- Arm of a table clamp: it joins a sliding plunger to a soft jaw block under the table top.
- Datum: x from the jaw's nose, y from the mid-plane, z from the clamp's underside.
- Plunger: half-round, radius 10.7, flat back at x 46.8, lower end at z 6.5. Pilots for two 2.5 x 10 screws, driven from below, at (49.4, ±7.4). A gate mark, less than 0.4 proud, lies on the lower end within 1 mm of the back.
- Jaw block: a shell with a 19 mm inner radius about x 25.5 and its ceiling at z 11.2. Two cups, 11.6 across, hang in it at x 16 and 34, with floors from z 8 to 9.5 and 5.2 mm holes. 2.5 x 8 screws with 8 x 0.8 washers hold it from above. The block is elastomer and must not be crushed.
- The table's edge touches the plunger's back; nothing may catch on it.
- Housing rim above at z 18, with a gate mark up to 0.5 proud, 1.5 x 5, at x 63.8.
- Load: 35 N down, at worst at x 0.
- 400,000 a year.

The load sits up to 47 mm from the plunger, so the joint must take a moment of about 35 x 47 = 1,645 N mm. A socket does this, 11.2 mm deep on the plunger's round side and 4.7 mm at its back, and two screws hold the plunger down in it.

The foot is an ABS moulding with a straight pull. Under the jaw block a 2 mm sole carries a rim and crossed ribs up to z 11.2. The outer part, the heel, is cored from below. It starts at x 47, behind the plunger's back, so it rises past the table's edge.

Each jaw screw goes into a boss with a 5 mm neck that ends at z 9.2. The washer seats on this hard neck, so the elastomer floor is squeezed by 0.3 mm whatever the screw's torque.

The heel's top stays 0.3 mm under the housing, with a pocket 0.5 mm deep below the gate mark.

The model, in FreeCAD:

```python
"""Foot."""

import FreeCAD as App
import Part
from FreeCAD import Vector
from math import cos, degrees, radians, sin, tan

DRAFT = 0.5
LEAN = tan(radians(DRAFT))
PLAY, FIT = 0.3, 0.15  # of running and of locating fits
SKIN, RIB = 2, 1.2
AXIS_X, BARREL_R, FLANK = 25.5, 21, 16.5  # the egg-shaped plan: a circle and two flanks; the back is as the front
SOLE_Z = 2
BASE_Z = 18
CUT_X = 46.5
RIM_GATE_X, RIM_GATE_T, RIM_GATE_W = 63.8, 1.5, 5  # the gate mark on the housing's rim
STEM_X = CUT_X + PLAY
STEM_R = 10.7
STEM_Z = 6.5
GATE_W = 1
FOOT_SCREWS = [(49.4, 7.4), (49.4, -7.4)]
HEEL_TIP = 67.4
HEEL_Z = BASE_Z - PLAY
HEEL_X = STEM_X + 0.2  # behind the plunger's back, so that it rises past the table's edge
EDGE_ROUND = 0.5
ARM_Z = 11.2
POCKET_R = 0.6
SOCKET_PLAY, HEEL_CORE_X = 0.1, 55
RELIEF_H, RELIEF_MARGIN = 0.5, 0.8  # the heel's pocket under the housing's gate, whose mark stands up to 0.5 proud
JAW_SCREWS, JAW_SCREW_L, TIP_ROOM = [(16, 0), (34, 0)], 8, 0.6
CUP_D = 11.6
CUP_Z = 8
CUP_FLOOR = 1.5
JAW_BOSS_D = 5.5
NECK_D, SQUEEZE = 5, 0.3  # a boss's neck rises through the cup's floor and stops the washer at this squeeze
WASHER_T = 0.8
WASHER_Z = CUP_Z + CUP_FLOOR - SQUEEZE
PILOT = 2
SCREW_HOLE = 2.9
FOOT_SCREW_Z = STEM_Z - SKIN
UP = Vector(0, 0, 1)


def extrude_drafted(plan, z, amount, angle=DRAFT):
    """Extrudes a plan without sharp corners from z up or (amount < 0) down; its walls close in by angle."""
    plan = plan.translated(Vector(0, 0, z))
    inset = abs(amount) * tan(radians(angle))
    faces, rim = [plan], []
    for edge in plan.OuterWire.OrderedEdges:
        first, last = edge.ParameterRange
        params = [first, (first + last) / 2, last]
        near = [edge.valueAt(t) for t in params]
        normals = [edge.tangentAt(t).cross(UP) for t in params]
        inward = plan.isInside(near[1] + normals[1] * 0.01, 1e-6, True)
        step = inset if inward else -inset
        far = [p + n * step + Vector(0, 0, amount) for p, n in zip(near, normals)]
        if isinstance(edge.Curve, Part.Line):
            faces.append(Part.Face(Part.makePolygon([near[0], near[2], far[2], far[0], near[0]])))
            rim.append(Part.LineSegment(far[0], far[2]).toShape())
        else:
            arc = Part.Arc(*far).toShape()
            circle = arc.Curve
            sweep = degrees(arc.LastParameter - arc.FirstParameter)
            faces.append(Part.LineSegment(near[0], far[0]).toShape().revolve(circle.Center, circle.Axis, sweep))
            rim.append(arc)
    faces.append(Part.Face(Part.Wire(rim)))
    return Part.makeSolid(Part.Shell(faces))


def across(points):
    """A block right across the part, with the given outline in x and z."""
    corners = [Vector(x, -1.5 * BARREL_R, z) for x, z in points]
    return Part.Face(Part.makePolygon(corners + corners[:1])).extrude(Vector(0, 3 * BARREL_R, 0))


def rounded_plan(block, radius, smooth_x=0.0):
    """The plan of an upright block with its corners rounded, save those at smooth_x."""
    corners = [
        e
        for e in block.Edges
        if abs(e.tangentAt(e.FirstParameter).z) > 0.9 and abs(e.CenterOfMass.x - smooth_x) > 0.01
    ]
    return min(block.makeFillet(radius, corners).Faces, key=lambda f: f.CenterOfMass.z)


def cored_hole(d, depth, top):
    """A blind hole down from top, drafted about its middle."""
    return Part.makeCone(
        d / 2 + depth * LEAN * 0.6, d / 2 - depth * LEAN * 0.6, depth, Vector(*top), Vector(0, 0, -1)
    )


def egg(end=None, tip=None, inset=0.0):
    """The clamp's plan, less inset: rounded to tip or cut off at end."""
    s, c, r = sin(radians(FLANK)), cos(radians(FLANK)), BARREL_R - inset
    x0, x1 = AXIS_X + r * s, end or tip - (r - (tip - AXIS_X) * s)
    y0, y1 = [(r - (x - AXIS_X) * s) / c for x in (x0, x1)]
    a, b, c, d = Vector(x0, -y0, 0), Vector(x1, -y1, 0), Vector(x1, y1, 0), Vector(x0, y0, 0)
    outline = [
        Part.LineSegment(a, b),
        Part.LineSegment(b, c) if end else Part.Arc(b, Vector(tip, 0, 0), c),
        Part.LineSegment(c, d),
        Part.Arc(d, Vector(AXIS_X - r, 0, 0), a),
    ]
    return Part.Face(Part.Wire([curve.toShape() for curve in outline]))


def stem_room(z, play, top, top_play):
    """Room for the D-shaped plunger from z to top, with the play at either end."""
    cone = Part.makeCone(STEM_R + play, STEM_R + top_play, top - z, Vector(STEM_X, 0, z))
    cone = cone.rotated(Vector(STEM_X, 0, 0), UP, 180)  # the seam goes to the flat side
    far_x = STEM_X + 2 * STEM_R
    return cone.common(across([(STEM_X - play, z), (far_x, z), (far_x, top), (STEM_X - top_play, top)]))


foot = extrude_drafted(egg(tip=HEEL_TIP), 0, HEEL_Z)
foot = foot.cut(
    across([
        (0, SOLE_Z),
        (HEEL_X, SOLE_Z),
        (HEEL_X + HEEL_Z * LEAN, SOLE_Z + HEEL_Z),
        (0, SOLE_Z + HEEL_Z),
    ])
)
bottom = min(foot.Faces, key=lambda f: f.CenterOfMass.z)
foot = foot.makeFillet(EDGE_ROUND, bottom.Edges)

# ribbed arm under the jaw block; it runs on into the heel
foot = foot.fuse(extrude_drafted(egg(tip=HEEL_TIP - SKIN - FIT, inset=SKIN + FIT), SOLE_Z, ARM_Z - SOLE_Z, 1))
flank_x = AXIS_X + (BARREL_R - 2 * SKIN) * sin(radians(FLANK))  # where the flanks run smoothly into the circle
ribs = [Part.makeBox(2 * BARREL_R, RIB, 1, Vector(AXIS_X - BARREL_R, -RIB / 2, 0))]
for x, y in JAW_SCREWS:
    ribs.append(Part.makeBox(RIB, 2 * BARREL_R, 1, Vector(x - RIB / 2, y - BARREL_R, 0)))
    ribs.append(Part.makeCylinder(JAW_BOSS_D / 2, 1, Vector(x, y, 0)))
pockets = egg(end=STEM_X - 2.2, inset=2 * SKIN).extrude(UP)
for rib in ribs:
    pockets = pockets.cut(rib)
for pocket in pockets.Solids:
    foot = foot.cut(extrude_drafted(rounded_plan(pocket, POCKET_R, flank_x), ARM_Z, SOLE_Z - ARM_Z, 1))

# the ribs take the jaw block's cups between them
cup_r, cup_h = CUP_D / 2 + FIT, ARM_Z - CUP_Z
for x, y in JAW_SCREWS:
    cup = Part.makeCone(cup_r, cup_r + cup_h * tan(radians(1)), cup_h, Vector(x, y, CUP_Z))
    foot = foot.cut(cup.rotated(Vector(x, y, 0), UP, 45))  # the seam stays clear of the ribs

# necks: the screws' hard seats
for x, y in JAW_SCREWS:
    foot = foot.fuse(Part.makeCylinder(NECK_D / 2, WASHER_Z - CUP_Z, Vector(x, y, CUP_Z)))
for x, y in JAW_SCREWS:
    foot = foot.cut(cored_hole(PILOT, JAW_SCREW_L - WASHER_T + TIP_ROOM, (x, y, WASHER_Z)))

# socket for the plunger, widening upwards
socket_h = HEEL_Z - STEM_Z
foot = foot.cut(stem_room(STEM_Z, SOCKET_PLAY, HEEL_Z, SOCKET_PLAY + socket_h * tan(radians(0.7))))

# clears the plunger's gate mark
foot = foot.cut(Part.makeBox(GATE_W, 2 * STEM_R - 2, 0.4, Vector(STEM_X, 1 - STEM_R, STEM_Z - 0.4)))

# clears the housing's gate mark
relief_l, relief_w = RIM_GATE_T + 2 * RELIEF_MARGIN, RIM_GATE_W + 2 * RELIEF_MARGIN
relief = Part.makeBox(relief_l, relief_w, 1, Vector(RIM_GATE_X - relief_l / 2, -relief_w / 2, 0))
foot = foot.cut(extrude_drafted(rounded_plan(relief, RELIEF_MARGIN), HEEL_Z, -RELIEF_H, 3))

# room for the screws' heads
foot = foot.cut(stem_room(0, SOCKET_PLAY, FOOT_SCREW_Z, SOCKET_PLAY - FOOT_SCREW_Z * tan(radians(1))))

# the heel is cored from below
core_h = HEEL_Z - SKIN
socket_wall = Part.makeCone(STEM_R + 1.8, STEM_R + 1.8 + core_h * LEAN, core_h, Vector(STEM_X, 0, 0))
heel_core = extrude_drafted(egg(tip=HEEL_TIP - SKIN, inset=SKIN), 0, core_h)
heel_core = heel_core.cut(across([(0, 0), (HEEL_CORE_X, 0), (HEEL_CORE_X + core_h * LEAN, core_h), (0, core_h)]))
heel_core = heel_core.cut(socket_wall.rotated(Vector(STEM_X, 0, 0), UP, 180))
foot = foot.cut(heel_core)
for x, y in FOOT_SCREWS:
    foot = foot.cut(Part.makeCylinder(SCREW_HOLE / 2, SKIN, Vector(x, y, FOOT_SCREW_Z)))

result = foot.removeSplitter()
Part.show(result)
```
